The first gear of a robot vacuum's brush drive sits on a motor shaft and turns a larger nylon gear. That gear has 44 teeth of module 0.7, 20° pressure angle and a profile shift of −0.3, and its axis is 19.6 mm from the motor's. Measured from the motor's mounting face, its teeth lie between 6.9 and 10.2 mm. The motor shaft is Ø2.3 mm, knurled, and ends at 10.6 mm; the gear case is free from 2 to 11 mm. The drive runs at about 8,300 rpm and must survive jams that load the shaft with 0.0145 N m. It should be quiet and need no service. We build 200,000 drives a year.

The centre distance fixes the tooth count: 2 × 19.6/0.7 − 44 = 12. So few teeth would be undercut at the root; a profile shift of +0.3 avoids that and matches the mating gear's −0.3.

Acetal runs quietly against nylon and wears little. At this volume the pinion is injection moulded, with straight teeth that leave the mould without a slide.

A jam puts 0.0145/0.0042 = 3.5 N on the teeth. Over the 3.3 mm of shared width that is about 5 MPa at the root, a small load for acetal.

The pinion reaches from 5 to 10.6 mm and so overlaps the mating teeth on both sides. Its end is flush with the shaft's, which lets a flat ram press it to the right depth. The Ø2.26 mm bore grips the knurl over almost the whole length, and a small chamfer on the motor side leads the shaft in.

The model, in FreeCAD:

```python
"""Roller pinion."""

import math

import FreeCAD as App
import Part
from FreeCAD import Vector


def polar(r, angle):
    return Vector(r * math.cos(math.radians(angle)), r * math.sin(math.radians(angle)), 0)


BACKLASH = 0.25
SHIFT = 0.3
ROLLER_STAGES = [(0.7, 12, 44), (0.7, 17, 32)]


def teeth(module, count, shift=0.0):
    """Involute teeth of 20 degrees with backlash, the first one on +x."""
    pitch = module * count / 2
    base = pitch * math.cos(math.radians(20))
    tip = pitch + module * (1 + shift)
    root = pitch - module * (1.25 - shift)

    def involute(r):
        angle = math.acos(min(base / r, 1))
        return math.tan(angle) - angle

    def half(r):
        thickness = module * (math.pi / 2 + 2 * shift * math.tan(math.radians(20))) - BACKLASH * module / 2
        return math.degrees(thickness / (2 * pitch) + involute(pitch) - involute(r))

    edges, step = [], 360 / count
    for k in range(count):
        up, down = ([polar(r, k * step + s * half(r)) for r in (root, (root + tip) / 2, tip)] for s in (-1, 1))
        edges += [
            Part.Arc(*up).toShape(),
            Part.LineSegment(up[2], down[2]).toShape(),
            Part.Arc(*down[::-1]).toShape(),
            Part.LineSegment(down[0], polar(root, (k + 1) * step - half(root))).toShape(),
        ]
    return Part.Face(Part.Wire(edges))


def seat(shape, d, mouth, floor, lead):
    """A bore for a press fit, with a chamfer at its mouth."""
    bore = Part.makeCylinder(d / 2, floor - mouth, Vector(0, 0, mouth))
    chamfer = Part.makeCone(d / 2 + lead * math.tan(math.radians(30)), d / 2, lead, Vector(0, 0, mouth))
    return shape.cut(bore).cut(chamfer)


gear = teeth(*ROLLER_STAGES[0][:2], SHIFT).extrude(Vector(0, 0, 10.6 - 5))
gear.translate(Vector(0, 0, 5))
gear = seat(gear, 2.26, 5, 10.6, 0.3)

result = gear
Part.show(result)
```
